Six cables enter the drone's electronics hood through two 22 mm holes in its flat front wall, and both holes need closing round them.

Datum: centre of the first hole, x to the aircraft's left, z up. The second hole is at (−40, 20).

Through the first hole:
- radar cable, 3.2 mm, at (−5, 4)
- compass cable, 3.2 mm, at (3, 5)
- two lamp leads, each a sleeved pair of thin wires, at (5, −3) and (−3, −5)

Through the second:
- lidar cable, 3.5 mm, at (−40, 26)
- camera cable, 3.0 mm, at (−40, 14)

The wall faces forward under the nose cowl, so it meets mist and wash water but no direct jet. Nothing pulls on the cables. They come with their plugs on, USB-C on the lidar and camera cables, and are threaded through the wall before the hood shuts. 3,000 a year.

With no jet and no pull, a flat sheet glued over the holes is enough. One piece covers both, which saves a part and a gluing step. It is cut from 2 mm EPDM on a steel-rule die; a moulded grommet would need a tool for only 3,000 a year.

The outline is a slanted six-sided patch, 74 × 54 mm, that follows the line between the holes. It leaves at least 6 mm of land round each for the glue, and its corners are rounded 8 mm so that they don't start to peel.

Each cable has its own hole, 0.2 mm smaller than its jacket: 3.0 for radar and compass, 3.3 for the lidar, 2.8 for the camera. The rubber grips a round jacket by itself, all but at its slit. The lamp leads get 3 mm holes, and since a pair of wires isn't round, sealant has to fill what remains.

Closed holes wouldn't let the plugs pass. A USB-C plug's grip is about 12 × 6 mm, some 31 mm round, and the lidar's hole only 10.4 mm, so the rubber would have to stretch threefold. So the die also cuts a straight slit from each of the six holes to the nearest edge of the patch, 9 to 16 mm long. The plugs go through the bare 22 mm holes, the patch slips onto the cables from the side and is glued down, and sealant closes the slits. A jacket 0.2 mm thicker than its hole can hold the slit open by 0.6 mm there, which the sealant fills too.

The part in CadQuery (millimetres):

```python
"""Hood inlet seal.

Drawn in the aircraft's coordinates: x to the left and y up, with the first hole's centre at (4, 612). z points forward, away from the wall.
"""

import math
import cadquery as cq

FORE_HOLES = {"front radar": (-1, 616, 3), "compass": (7, 617, 3), "left lamp": (9, 609, 3), "right lamp": (1, 607, 3), "lidar": (-36, 638, 3.3), "camera": (-36, 626, 2.8)}

INLET_SEAL_T = 2
# From each hole's centre to past the nearest edge, so that the patch slips onto cables that have their plugs on
SLITS = {"front radar": (10, 18), "compass": (10, 18), "left lamp": (15, 0), "right lamp": (0, -15), "lidar": (0, 15), "camera": (-9, -15)}
SLIT_W = 0.2  # only so that the slits show; the die's rule parts the rubber and takes nothing away
corners = [(-53, 622), (-8, 595), (21, 595), (21, 624), (-24, 649), (-53, 649)]

seal = cq.Workplane("XY").polyline(corners).close().extrude(INLET_SEAL_T).edges("|Z").fillet(8)

for name, (x, y, d) in FORE_HOLES.items():
    dx, dy = SLITS[name]
    hole = cq.Workplane("XY", origin=(x, y, 0)).circle(d / 2).extrude(INLET_SEAL_T)
    slit = (
        cq.Workplane(cq.Plane(origin=(x, y, 0), xDir=(dx, dy, 0), normal=(0, 0, 1)))
        .rect(math.hypot(dx, dy), SLIT_W, centered=(False, True))
        .extrude(INLET_SEAL_T)
    )
    seal = seal.cut(hole).cut(slit)

result = seal
```
